A hand-guided lifting arm turns endlessly on a fixed pedestal. This part holds its two slewing bearings. 120 a year. Heights are from the pedestal's top face, angles from one radial line.

- Pedestal: flange 238 mm across, 126 mm locating bore, four M12 threads on 196 mm at 45°, 135° and so on.
- Bearings: two taper roller bearings, 60 x 110 x 23.75 mm. The lower outer ring stops upward at 45 mm, the upper one downward at 189 mm. An 80 x 110 x 10 mm seal sits above.
- Top face at 225 mm: carries a brake disc on eight M6 screws, 124 mm circle, first at 22.5°.
- Load: 3 kN down, 2 kN·m of tilt, 250 N·m of braking.
- Both bearings are greased from the 135° side.
- A brake caliper circles the part: stay within 90 mm radius above 165 mm, and within 81 mm above 200 mm.

The bearings' load centres lie 22 mm outward of their stops, so 188 mm apart. The tilt puts 2 kN·m / 0.188 m = 10.6 kN on each bearing, so the seats need a stiff body between them. From solid bar, 238 mm across and 230 mm long, I would start with 80 kg of steel and turn most of it away. At 120 a year a sand casting in iron is cheaper.

A core leaves a 116 mm hollow between the bearings, so only two short 100 mm shoulders and the 109.96 mm seats need boring. The wall is about 14 mm at the upper seat. Four ribs carry the tilt into the 20 mm flange. They stand between the bolts and taper from 108 to 75 mm radius, which lets the caliper pass. They also thin from 22 to 14 mm, with 3 mm root radii.

A 125.8 mm spigot centres the part, and the bolt seats are spot-faced. Two M6 grease holes enter at 50 and 211 mm, just above each bearing's outer ring.

The model, in build123d:

```python
"""Slew housing."""

import math
from build123d import *

def polar(length, angle):
    return Vector(length * math.cos(math.radians(angle)), length * math.sin(math.radians(angle)))


G14, G12 = 13.157, 20.955  # ISO 228 pipe threads G1/4, G1/2
PITCH = {4: 0.7, 5: 0.8, 6: 1, 8: 1.25, 10: 1.5, 12: 1.75, 16: 2, 20: 2.5, 24: 3, G14: 1.337, G12: 1.814}
CORE = {4: 3.3, 5: 4.2, 6: 5, 8: 6.8, 10: 8.5, 12: 10.2, 16: 14, 20: 17.5, 24: 21, G14: 11.8, G12: 19.1}
CLEAR = {4: 4.5, 5: 5.5, 6: 6.6, 8: 9, 10: 11, 12: 13.5, 16: 17.5}
LEAD = 0.5  # lead-in chamfer
PRESS = 0.04  # interference of the bearings' outer rings in their seats
FLANGE_T = 20
HAND_TURN = 135
MID_FLANGE, MID_PCD, SPIGOT_D, SPIGOT_H = 238, 196, 126, 5
HOUSING_H, HOUSING_FOOT_D, HOUSING_TOP_D, HOUSING_CORE = 225, 144, 138, 100
RIB_T, RIB_FOOT, RIB_TOP, ROOT_R, SPOT_D, SPOT_DEEP = 14, 108, 75, 3, 28, 2
TAPER_OD = 110
LOWER_SEAT, UPPER_SEAT, SHOULDER_H, HOUSING_HOLLOW = 45, 189, 8, 116  # shoulders in the housing, over its flange, and the cored room between
SLEW_GREASE, GREASE_TAP = (LOWER_SEAT + 5, UPPER_SEAT + 22), 8  # a nipple over each bearing's outer ring
DISC_PCD = 124


def half_section(outside, inside=None, start=0, lead=LEAD):
    """Half section of a turned piece. outside, inside: steps (diameter, length) along z; every outer corner gets a lead-in."""
    def run(steps):
        z, points = start, []
        for d, length in steps:
            points += [Vector(d / 2, z), Vector(d / 2, z := z + length)]
        return points
    rim = run(outside)
    corners = rim + (run(inside) if inside else [Vector(0, start), Vector(0, rim[-1].Y)])[::-1]
    points = []
    for before, at, after in zip(corners[-1:] + corners, corners, corners[1:] + corners[:1]):
        back, on = before - at, after - at
        size = round(min(lead, 0.4 * back.length, 0.4 * on.length), 2)
        points += [at + back.normalized() * size, at + on.normalized() * size] if at.X and size > 0.05 and on.cross(back).Z > 0 else [at]
    with BuildSketch(Plane.XZ) as section:
        Polygon(*points, align=None)
    return section.sketch


def outline(*points, plane=Plane.XZ):
    with BuildSketch(plane) as section:
        Polygon(*points, align=None)
    return section.sketch


def drill_point(d):
    return d / 2 / math.tan(math.radians(59))


class Drilled(BasePartObject):
    """Blind hole into the face at the current location, ending in the drill's point."""

    def __init__(self, d, depth):
        hole = outline((0, 0), (0, -depth - drill_point(d)), (d / 2, -depth), (d / 2, 0))
        super().__init__(Solid.revolve(hole.face(), 360, Axis.Z), mode=Mode.SUBTRACT)


class Tapped(BasePartObject):
    """Blind thread; its tap drill goes two pitches deeper."""

    def __init__(self, d, depth, pitch=None):
        core, floor = d - pitch if pitch else CORE[d], depth + round(2 * (pitch or PITCH[d]), 1)
        hole = outline((0, 0), (0, -floor - drill_point(core)), (core / 2, -floor), (core / 2, -depth), (d / 2, -depth), (d / 2, 0))
        super().__init__(Solid.revolve(hole.face(), 360, Axis.Z), mode=Mode.SUBTRACT)


def facing(x, y, z, way):
    """A place on a face that looks along way."""
    return Location(Plane((x, y, z), z_dir=way))


def circle_of(pcd, count=4, first=45):
    return [polar(pcd / 2, first + 360 * k / count) for k in range(count)]


def housing_radius(z):
    return (HOUSING_FOOT_D + (HOUSING_TOP_D - HOUSING_FOOT_D) * (z - FLANGE_T) / (HOUSING_H - FLANGE_T)) / 2


def housing_body(flange, top=HOUSING_H):
    """The outside of the casting: this half section of the flange, and on it a cone with four drafted ribs."""
    with BuildPart() as part:
        for z in (FLANGE_T, top):
            share = (z - FLANGE_T) / (HOUSING_H - FLANGE_T)
            with BuildSketch(Plane.XY.offset(z)) as section:
                Circle(housing_radius(z))
                for turn in (0, 90):
                    Rectangle(2 * (RIB_FOOT + (RIB_TOP - RIB_FOOT) * share), RIB_T + 8 * (1 - share), rotation=turn)
                fillet(section.vertices(), ROOT_R)
        loft(ruled=True)
        revolve(flange, Axis.Z)
        fillet(part.faces().filter_by(Axis.Z).sort_by(Axis.Z)[-2].inner_wires()[0].edges(), ROOT_R)
    return part.part


def housing_hollow(stock=0):
    """The cored room between the bearings' shoulders, whose bores have this much stock."""
    core, wide, low, high = HOUSING_CORE / 2, HOUSING_HOLLOW / 2, LOWER_SEAT + SHOULDER_H, UPPER_SEAT - SHOULDER_H
    return [(core - stock, low - stock), (wide, low + wide - core), (wide, high - wide + core), (core - stock, high + stock)]


DISC_SCREWS = circle_of(DISC_PCD, 8, 22.5)
GREASE_WAYS = [facing(*polar(housing_radius(z - 6), HAND_TURN) + Vector(0, 0, z), polar(1, HAND_TURN)) for z in SLEW_GREASE]
GREASE_WAY_L = (HOUSING_FOOT_D - HOUSING_CORE) / 2 + 1

with BuildPart() as part:
    add(housing_body(half_section([(SPIGOT_D - 0.2, SPIGOT_H), (MID_FLANGE, FLANGE_T)], start=-SPIGOT_H, lead=1)))
    seat, core = (TAPER_OD - PRESS) / 2, HOUSING_CORE / 2
    revolve(outline((0, -SPIGOT_H), (seat + 1, -SPIGOT_H), (seat, 1 - SPIGOT_H), (seat, LOWER_SEAT), (core, LOWER_SEAT), *housing_hollow(), (core, UPPER_SEAT),
                    (seat, UPPER_SEAT), (seat, HOUSING_H - 1), (seat + 1, HOUSING_H), (0, HOUSING_H)), Axis.Z, mode=Mode.SUBTRACT)
    with Locations(*[(p.X, p.Y, FLANGE_T) for p in circle_of(MID_PCD)]):
        CounterBoreHole(CLEAR[12] / 2, SPOT_D / 2, SPOT_DEEP, FLANGE_T)
    with Locations(*[(p.X, p.Y, HOUSING_H) for p in DISC_SCREWS]):
        Tapped(6, 12)  # brake disc
    with Locations(*GREASE_WAYS):
        Tapped(6, GREASE_TAP)
        Drilled(CORE[6], GREASE_WAY_L)

result = part.part
```
